An oven door hangs on two hinges whose fixed leaves are screwed to a frame of 1.2 mm steel sheet, and the frame needs backing there. Each leaf has two M4 threads 11 mm apart, side by side; the two pairs are 266 mm apart in height. The flat part of the frame is 33.4 mm wide, from a bend at the outer side to the door opening, and the outer screws are 4.4 mm from that bend. When someone forces the door past its stop, a screw can pull with about 550 N. The screws go in from behind. 800 a year, in a dry laboratory.

Under a 7 mm screw head, 550 N would dish a 1.2 mm sheet beside its opening. A flat strip of 3 mm S235 behind it has (3 / 1.2)³, about 16 times, the sheet's bending stiffness and spreads the pull.

One strip serves both hinges. It ties the two loaded places together and is a single piece to handle behind the frame. At 346 mm it runs 36 mm past the lower screws and 44 mm past the upper ones.

Its width of 29 mm uses the flat land: it stops 0.4 mm short of the bend, so it lies flush, and 4 mm short of the opening, where it stays out of sight. The four holes are 4.5 mm, which leaves the hinges some play for setting the door. It is laser cut, with 3 mm corners, and zinc plated.

CAD program (CadQuery, mm):

```python
"""Hinge strip."""

import cadquery as cq

CLEAR = {2: 2.4, 2.5: 2.9, 3: 3.4, 4: 4.5, 5: 5.5}  # clearance holes
FRAME_Y = 35
SHEET = 1.2
OPENING_X = (-268, 66)
HINGE_Z = (97, 363)
LEAF = 8
STRIP_T = 3

FIXED_LEAF_X = (-297, -286)
FIXED_LEAF_SCREWS = [(x, z - LEAF / 2) for z in HINGE_Z for x in FIXED_LEAF_X]

u = (-301, OPENING_X[0] - 4)
v = (HINGE_Z[0] - 40, HINGE_Z[1] + 40)
back = cq.Workplane("XZ", origin=(0, FRAME_Y + SHEET, 0))

strip = (
    back.moveTo(sum(u) / 2, sum(v) / 2)
    .rect(u[1] - u[0], v[1] - v[0])
    .extrude(-STRIP_T)
    .edges("|Y")
    .fillet(3)
    .copyWorkplane(back)
    .pushPoints(FIXED_LEAF_SCREWS)
    .hole(CLEAR[4])
)

result = strip
```
